In a folding robot arm, a toothed wheel stands still at the shoulder while the first link swings round it. Its belt, 9 mm wide with round teeth at 3 mm pitch, must turn a 48-tooth wheel at the elbow by twice the link's swing, the other way. The wheel sits on a fixed collar with a 63.96 mm spigot, 2 mm high, and four M4 threads on a 78 mm circle. The link's web sweeps past 15 mm above that seat. The web has four 11 mm access holes on the same 78 mm circle and, 45° from them, two 4.5 mm holes by which the wheel can be held while the belt is timed off the machine. The belt pulls about 70 N at work. The inside of the link is dry, and 400 wheels are made yearly.

Twice the link's swing from 48 teeth means 96 teeth here, which gives a wheel 90.9 mm across its tips. It is 11 mm wide, so the 9 mm belt has 1 mm to spare on each side, and the web clears it by 4 mm.

It is milled from 6061 and hard anodised against belt wear. Bore and teeth are cut in one set-up, so they run true to each other: the grooves are drilled, then the rim is milled and the tips are rounded by 0.3 mm.

The 64 mm bore centres on the spigot. Four M4 screws carry the torque of 70 N × 45.8 mm = 3.2 N m, only 21 N each at their circle. Their heads are sunk 4.5 mm, out of the way of the web. The counterbores leave 1.2 mm to the tooth roots, the thinnest place.

Between them lie four M4 threads. Two service screws through the web hold the wheel there while the belt is timed.

The part in build123d (millimetres):

```python
"""Shoulder pulley. Its belt is meshed and timed in the open link, to which two M4 service screws hold it; on the machine it is screwed down to its collar through the web's access holes."""

import math
from build123d import *

CLEARANCE = {2: 2.4, 2.5: 2.9, 3: 3.4, 4: 4.5, 5: 5.5, 6: 6.6}
COUNTERBORE = {3: 6.5, 4: 8, 5: 10, 6: 11}
SUNK = {4: 4.5, 5: 5.5, 6: 6.5}  # puts a cap head just under the face
LEAD_IN = 0.5
BELT_PITCH = 3
BELT_CORD = 0.38
GROOVE_D = 1.9
GROOVE_DEPTH = 1.25
TOOTH_TIP_R = 0.3
PULLEY_W = 11
FIXED_PULLEY_PCD = 78
FIXED_PULLEY_BORE = 64
SHOULDER_TEETH = 96
UP = (0, 0, 1)
DOWN = (0, 0, -1)
STAND, HANG = (Align.CENTER, Align.CENTER, Align.MIN), (Align.CENTER, Align.CENTER, Align.MAX)
CUT = Mode.SUBTRACT


def polar(radius, angle, centre=(0, 0)):
    return centre[0] + radius * math.cos(math.radians(angle)), centre[1] + radius * math.sin(math.radians(angle))


def bolt_circle(pcd, count, start=0, centre=(0, 0)):
    return [polar(pcd / 2, start + k * 360 / count, centre) for k in range(count)]


def seat(point, way):
    """A place on a face, with its z pointing out of the metal."""
    return Location(Plane(origin=point, z_dir=way))


def on(points, z, way=UP):
    return [seat((x, y, z), way) for x, y in points]


FIXED_PULLEY_HOLES = bolt_circle(FIXED_PULLEY_PCD, 4)
HOLDING_THREADS = KEY_HOLES = bolt_circle(FIXED_PULLEY_PCD, 4, 45)  # in the shoulder pulley; in the link's web


def disc(d, z0, z1, at=((0, 0),), mode=Mode.ADD):
    with Locations(*[(x, y, z0) for x, y in at]):
        Cylinder(d / 2, z1 - z0, align=STAND, mode=mode)


def pad(outline, z0, z1, mode=Mode.ADD):
    extrude(Pos(0, 0, z0) * outline, z1 - z0, dir=UP, mode=mode)


def drill(seats, d, depth, point=False):
    with Locations(*seats):
        Cylinder(d / 2, depth, align=HANG, mode=CUT)
        if point:
            with Locations((0, 0, -depth)):
                Cone(0, d / 2, 0.3 * d, align=HANG, mode=CUT)


def counterbore(seats, thread, sunk, depth):
    drill(seats, COUNTERBORE[thread], sunk)
    drill(seats, CLEARANCE[thread], depth)


def lead_in(d, z, way=UP, at=((0, 0),)):
    with Locations(*on(at, z, way)):
        Cone(d / 2, d / 2 + LEAD_IN, LEAD_IN, align=HANG, mode=CUT)


def tip_radius(teeth):
    return teeth * BELT_PITCH / (2 * math.pi) - BELT_CORD


def grooves(teeth):
    return bolt_circle(2 * (tip_radius(teeth) - GROOVE_DEPTH) + GROOVE_D, teeth)


def toothed(teeth):
    """Round grooves, each blended into the rim by two tip radii."""
    tip, groove, pitch = tip_radius(teeth), Vector(grooves(teeth)[0]), 360 / teeth
    hub, reach = tip - TOOTH_TIP_R, GROOVE_D / 2 + TOOTH_TIP_R
    swing = math.degrees(math.acos((groove.X**2 + hub**2 - reach**2) / (2 * groove.X * hub)))
    flanks = [groove + (Vector(polar(hub, side * swing)) - groove) * (GROOVE_D / 2 / reach) for side in (-1, 1)]
    with BuildLine() as tooth:
        ThreePointArc(flanks[0], (tip - GROOVE_DEPTH, 0), flanks[1])
        for side, blend in zip((-1, 1), flanks):
            RadiusArc(polar(tip, side * swing), blend, side * TOOTH_TIP_R)
        CenterArc((0, 0), tip, swing, pitch - 2 * swing)
    with BuildSketch() as outline:
        make_face([place * edge for place in PolarLocations(0, teeth) for edge in tooth.edges()])
    return outline.sketch


with BuildPart() as pulley:
    pad(toothed(SHOULDER_TEETH), 0, PULLEY_W)
    disc(FIXED_PULLEY_BORE, 0, PULLEY_W, mode=CUT)
    lead_in(FIXED_PULLEY_BORE, 0, DOWN)
    counterbore(on(FIXED_PULLEY_HOLES, PULLEY_W), 4, SUNK[4], PULLEY_W)
    disc(4, 0, PULLEY_W, HOLDING_THREADS, CUT)

result = pulley.part
```
